- Carries a helicopter's two battery packs into its belly and out again, several times a day. It slides forward to plug in.
- Datum: mast axis x = 0, x aft; centreline y = 0; underside z = 0.
- Packs: 5.5 kg each, 314 × 64 × 120 mm, centred at x −57, y ±32.5; M4 threads below at ±130 and ±20 from each centre.
- Rails, x −108 to 102: ledges at z = 0 outward from y ±60; side walls at ±68; lips over the ledges outward from ±65.5, 2.5 mm up.
- Lock: a vertical M4 thread at (109, 0) in the beam below.
- Beams below, at x −115 and 109: tops at z = 0, cut 3 mm deep from y ±5 to ±59 to let screw heads under the tray pass.
- Carrying handle on top: M4 threads at x 127 and 141, y ±54.5.
- Hard landing: 14 g on 11 kg, about 1.5 kN down.
- The tray should come free well before its full length is out. 50 a year.

The rails leave 2.5 mm between ledge and lip, so the tray is a 2 mm plate. Laser-cut 6061-T6 needs no forming and slides well on its flat edges.

A plate wide enough to run under the lips for its whole length would have to be drawn out for its whole length. I make the body 129 mm wide, which passes between the lips, and add two ears on each side that reach 3 mm further. Only these are held down. They lie at x −50 to −10 and 55 to 95, and with their sloping ends the last pair leaves the rails' ends after about 160 mm.

At the front the plate tapers to 112 mm, but this doesn't find the rails. The packs on it are 129 mm wide right to the front and stand level with the lips, so they have to be guided in by hand, with 1 mm to spare on each side; their 3 mm corner radius is all the lead-in there is. The ears have sloping ends, which lead them in between the side walls.

The packs are stiff boxes, screwed down at four points each. They let me cut six windows of 76 × 42 mm under them to save weight. A 4.5 mm hole at x = 109 takes the locking screw.

The model, in CadQuery:

```python
"""Battery tray. Slides out aft with both packs, which unplugs them. Only its ears lie under the rails' lips, and they are free after 160 mm."""

import math
import cadquery as cq

PLATE = 2
FLOOR_Z, BEAM = 145, 12
TRAY_HALF = 64.5
TRAY_EAR = 3
TRAY_EARS = ((-50, -10), (55, 95))
HANDLE_Y = (48, 61)
HANDLE_SCREWS = (127, 141)
PACK_X, PACK_Y, PACK_SIZE, PACK_SCREWS = -57, 32.5, (314, 64, 120), (130, 20)
GEAR_X, LEG_X, LEG_Z, SPLAY = -3, 103, 200, 10
BOTH = (1, -1)
CLEAR = {2: 2.4, 2.5: 2.9, 3: 3.4, 4: 4.5, 5: 5.5, 6: 6.6}


def tan(degrees):
    return math.tan(math.radians(degrees))


def corners(a, b):
    return [(i * a, j * b) for i in BOTH for j in BOTH]


def both_sides(points):
    """Corners of the half on +y, and their mirror images."""
    return points + [(x, -y) for x, y in reversed(points)]


def leg_line(end, z):
    """x on the line of a front (-1) or rear (1) leg post at height z."""
    return GEAR_X + end * (LEG_X + (LEG_Z - z) * tan(SPLAY))


FLOOR_SCREW_Z = FLOOR_Z + BEAM / 2
PACK_HOLES = [(PACK_X + x, side * PACK_Y + y) for side in BOTH for x, y in corners(*PACK_SCREWS)]
LATCH_X = leg_line(1, FLOOR_SCREW_Z)
HANDLE_HOLES = [(x, side * sum(HANDLE_Y) / 2) for x in HANDLE_SCREWS for side in BOTH]

front, rear = PACK_X - PACK_SIZE[0] / 2, HANDLE_SCREWS[1] + 7
ears = [corner for a, b in TRAY_EARS for corner in ((a - 10, TRAY_HALF), (a, TRAY_HALF + TRAY_EAR), (b, TRAY_HALF + TRAY_EAR), (b + 6, TRAY_HALF))]
edge = both_sides([(front, 56), (front + 30, TRAY_HALF), *ears, (rear, TRAY_HALF)])


def upright(body, x0, x1):
    """The upright edges between x0 and x1."""
    return body.edges("|Z").filter(lambda e: x0 < e.Center().x < x1)


tray = cq.Workplane("XY").polyline(edge).close().extrude(PLATE)
tray = upright(tray, front + 29, front + 31).fillet(20)
tray = upright(tray, front - 1, front + 1).fillet(4)
tray = upright(tray, rear - 1, rear + 1).fillet(6)
tray = upright(tray, TRAY_EARS[0][0] - 11, TRAY_EARS[-1][1] + 7).fillet(5)

windows = (
    cq.Workplane("XY")
    .pushPoints([(x, side * PACK_Y) for x in (PACK_X - 82, PACK_X, PACK_X + 82) for side in BOTH])
    .rect(76, 42)
    .extrude(PLATE)
    .edges("|Z")
    .fillet(8)
)
rear_window = cq.Workplane("XY").center(rear - 18, 0).rect(20, 80).extrude(PLATE).edges("|Z").fillet(8)

result = (
    tray.cut(windows)
    .cut(rear_window)
    .faces(">Z")
    .workplane(origin=(0, 0, 0))
    .pushPoints([(LATCH_X, 0), *PACK_HOLES, *HANDLE_HOLES])
    .hole(CLEAR[4])
)
```
